This piece hangs from a delta robot's six forearms and carries the tool's bearing. Every gram of it is accelerated at each pick.

Datum: the plane and centre of six 16 mm balls. They lie in three pairs at 120°, 70 mm out, 110 mm apart. Each ball's stud seats 25 mm from the ball's centre, toward its partner, with a 15 mm hexagon, a 10.5 mm pilot 5 mm long and an M10 tail to 22 mm. Seats must hold 0.02 mm.

The bearing, 52 mm outside, lies from z −13 to 7.6. A 72 mm cap with six M4 screws on a 60 mm circle holds it from above. A tool flange, 70 mm across, turns below z −17 on a 34 mm neck.

Loads: 1,650 N sideways on a ball, 5.1 kN along the bearing. Air hoses need clip points, and a 4 mm gauge pin must fit from below at radius 30. 300 a year.

Accurate seats, low mass and 5.1 kN on thin lips point to one piece of 7075, milled from plate.

Three bars, 18 mm high and 60 mm long, put the stud seats at ±30 mm. Their bores run in from both ends, and beside the 10.5 mm pilot at least 3.7 mm of wall is left. Spokes 32 mm wide join the bars to a round hub of 42 mm radius. They are only 12 mm high and each has a 16 mm hole, which saves mass.

The bearing's seat is 52 H7 and stops on a 3 mm lip with a 46 mm opening, which clears the flange's neck. The full load shears that lip at 5,100 / (π × 52 × 3) = 10 N/mm². The seat ends 0.3 mm below the bearing's top, so the cap clamps the ring and not the platform.

Six M4 holes in the rims take hose clips. A blind 4 mm hole underneath takes the gauge pin.

The part in CadQuery (millimetres):

```python
"""Platform."""

import math
import cadquery as cq

SECTORS = (0, 120, 240)  # in each sector x runs out through the middle of the pair of balls, y along their bar, z up from the balls' plane
SIDES = (-1, 1)
PLATFORM_R = 70
LUG_W = 60
LEAD_IN = 0.5
EDGE_BREAK = 0.4  # chamfer on the cut edges that a hand or a cable meets
STUD_PILOT = 10.5
STUD_PILOT_L = 5
STUD_SCREW = 10
STUD_TAIL = 22
STUD_BORE_L, STUD_THREAD = STUD_PILOT_L + 1.5, STUD_TAIL + 2.5  # depths
BAR, BAR_PAD_W, BAR_PAD, SPOKE_W, SPOKE_TOP, SPOKE_HOLE, SPOKE_HOLE_X = 18, 24, 1.5, 32, 3, 16, 52
PLATE_R, PLATE_BOSS_D, PLATE_BOTTOM, PLATE_BLEND, HOSE_HOLE_ANGLE = 42, 68, -16, 6, 40
SPINDLE_BEARING = (25, 52, 20.6)
BEARING_FLOOR = -13
OUTER_SHOULDER = 46
BEARING_TOP = BEARING_FLOOR + SPINDLE_BEARING[2]
CAP_D = 72
CAP_PCD = 60
CAP_SCREWS = 6
CAP_PLAY = 0.5
CAP_RECESS = BEARING_TOP - 0.3  # under the bearing's top, so that the cap clamps the outer ring
CAP_THREAD, HOSE_THREAD = 9.5, 8
TOOL_GAUGE_D, TOOL_GAUGE_R, TOOL_GAUGE_DEPTH = 4, 30, 6  # to master the tool axis, a pin goes through the flange into the platform, with the flange square to the base
PITCH = {2.5: 0.45, 3: 0.5, 4: 0.7, 5: 0.8, 6: 1, 8: 1.25, 10: 1.5, 12: 1.75}


def tan(degrees):
    return math.tan(math.radians(degrees))


def turned(points):
    """A turned piece about Z from its closed half section (r, z)."""
    return cq.Workplane("XZ").polyline(points).close().revolve(360, (0, 0), (0, 1))


def steps(*levels):
    """A stepped round from its (diameter, from, to) levels."""
    return turned([(0, levels[0][1]), *((d / 2, z) for d, *ends in levels for z in ends), (0, levels[-1][2])])


def drill_depth(d, thread):
    return thread + 2.5 * PITCH[d]


def drilled(d, depth):
    """A blind hole down from z = 0, with the drill's point."""
    return turned([(0, 1), (d / 2, 1), (d / 2, -depth), (0, -depth - d / 2 * tan(31))])


def tapped(d, thread):
    """A blind tapped hole down from z = 0."""
    drill = drilled(round(d - PITCH[d] + 0.01, 1), drill_depth(d, thread))
    return drill.union(cq.Workplane("XY", origin=(0, 0, 1)).circle(d / 2).extrude(-thread - 1))


def lead_in(d, size=LEAD_IN):
    """The chamfer on the mouth of a hole that goes down from z = 0."""
    return turned([(0, 0), (d / 2 + size, 0), (d / 2 - 0.2, -size - 0.2), (0, -size - 0.2)])


def stud_hole():
    """Down from a ball stud's seat at z = 0 to the middle of its lug: the pilot's bore, the thread and the tap drill."""
    return steps(
        (STUD_SCREW - PITCH[STUD_SCREW], -LUG_W / 2, -STUD_THREAD),
        (STUD_SCREW, -STUD_THREAD, -STUD_BORE_L),
        (STUD_PILOT, -STUD_BORE_L, 0),
    ).union(lead_in(STUD_PILOT))


def turn_z(angle):
    return cq.Location((0, 0, 0), (0, 0, 1), angle)


def round_z(z, radius, angles):
    """Places on a cylinder about Z, looking outward."""
    return [turn_z(a) * cq.Location((radius, 0, z), (0, 1, 0), 90) for a in angles]


def is_blended(edge):
    """The inner corners of the plan: spoke to plate, spoke to bar and pad to bar."""
    r = math.hypot(edge.Center().x, edge.Center().y)
    return PLATE_R - 0.1 < r < PLATFORM_R - 4 or PLATFORM_R + BAR / 2 < r < PLATFORM_R + BAR / 2 + BAR_PAD


def symmetric(half, bottom, top):
    """A prism from the half of its outline on the +y side."""
    points = half + [(x, -y) for x, y in reversed(half)]
    return cq.Workplane("XY", origin=(0, 0, bottom)).polyline(points).close().extrude(top - bottom)


BAR_IN, BAR_OUT = PLATFORM_R - BAR / 2, PLATFORM_R + BAR / 2
SPOKE_HALF = [(0, SPOKE_W / 2), (BAR_IN, SPOKE_W / 2)]
BAR_HALF = [
    (BAR_IN, LUG_W / 2),
    (BAR_OUT, LUG_W / 2),
    (BAR_OUT, BAR_PAD_W / 2 + BAR_PAD / tan(30)),
    (BAR_OUT + BAR_PAD, BAR_PAD_W / 2),
]


def platform_plan():
    """The plate with its spokes, bars and pads, up to the top of the spokes."""
    plan = cq.Workplane("XY", origin=(0, 0, -BAR / 2)).circle(PLATE_R).extrude(BAR / 2 + SPOKE_TOP)
    arm = symmetric(SPOKE_HALF + BAR_HALF, -BAR / 2, SPOKE_TOP)
    for a in SECTORS:
        plan = plan.union(arm.rotate((0, 0, 0), (0, 0, 1), a))
    return plan.edges("|Z").filter(is_blended).fillet(PLATE_BLEND)


PLATFORM_SEATS = [
    turn_z(a) * cq.Location((PLATFORM_R, s * LUG_W / 2, 0), (1, 0, 0), -s * 90) for a in SECTORS for s in SIDES
]
CAP_SCREW_PLACES = [turn_z(i * 360 / CAP_SCREWS) * cq.Location((CAP_PCD / 2, 0, CAP_RECESS)) for i in range(CAP_SCREWS)]
HOSE_HOLES = [*round_z(0, PLATFORM_R + BAR / 2 + BAR_PAD, SECTORS), *round_z(0, PLATE_R, [a + HOSE_HOLE_ANGLE for a in SECTORS])]
PLATFORM_GAUGE = cq.Location((TOOL_GAUGE_R, 0, PLATE_BOTTOM), (1, 0, 0), 180)

platform = platform_plan().faces("<Z").edges().chamfer(EDGE_BREAK)

# the spokes are lower than ring and bars
bar_top = (
    symmetric(BAR_HALF, SPOKE_TOP, BAR / 2)
    .edges("|Z")
    .filter(is_blended)
    .fillet(PLATE_BLEND)
    .faces(">Z")
    .edges()
    .chamfer(EDGE_BREAK)
)
for a in SECTORS:
    platform = platform.union(bar_top.rotate((0, 0, 0), (0, 0, 1), a))

# boss and ring
hub = turned(
    [
        (0, PLATE_BOTTOM),
        (PLATE_BOSS_D / 2 - EDGE_BREAK, PLATE_BOTTOM),
        (PLATE_BOSS_D / 2, PLATE_BOTTOM + EDGE_BREAK),
        (PLATE_BOSS_D / 2, SPOKE_TOP),
        (PLATE_R, SPOKE_TOP),
        (PLATE_R, BAR / 2 - EDGE_BREAK),
        (PLATE_R - EDGE_BREAK, BAR / 2),
        (0, BAR / 2),
    ]
)

# shoulder, bearing seat and cap recess
cap_r = (CAP_D + CAP_PLAY) / 2
bore = turned(
    [
        (0, PLATE_BOTTOM),
        (OUTER_SHOULDER / 2 + EDGE_BREAK, PLATE_BOTTOM),
        (OUTER_SHOULDER / 2, PLATE_BOTTOM + EDGE_BREAK),
        (OUTER_SHOULDER / 2, BEARING_FLOOR),
        (SPINDLE_BEARING[1] / 2, BEARING_FLOOR),
        (SPINDLE_BEARING[1] / 2, CAP_RECESS - LEAD_IN),
        (SPINDLE_BEARING[1] / 2 + LEAD_IN, CAP_RECESS),
        (cap_r, CAP_RECESS),
        (cap_r, BAR / 2 - EDGE_BREAK),
        (cap_r + EDGE_BREAK, BAR / 2),
        (0, BAR / 2),
    ]
)

spoke_holes = (
    cq.Workplane("XY", origin=(0, 0, -BAR)).polarArray(SPOKE_HOLE_X, 0, 360, 3).circle(SPOKE_HOLE / 2).extrude(2 * BAR)
)

platform = platform.union(hub).cut(bore).cut(spoke_holes)

for hole, places in (
    (tapped(4, CAP_THREAD), CAP_SCREW_PLACES),
    (stud_hole(), PLATFORM_SEATS),
    (tapped(4, HOSE_THREAD), HOSE_HOLES),  # for hose clips
    (drilled(TOOL_GAUGE_D, TOOL_GAUGE_DEPTH), [PLATFORM_GAUGE]),
):
    for place in places:
        platform = platform.cut(cq.Workplane(obj=hole.val().moved(place)))

result = platform
```
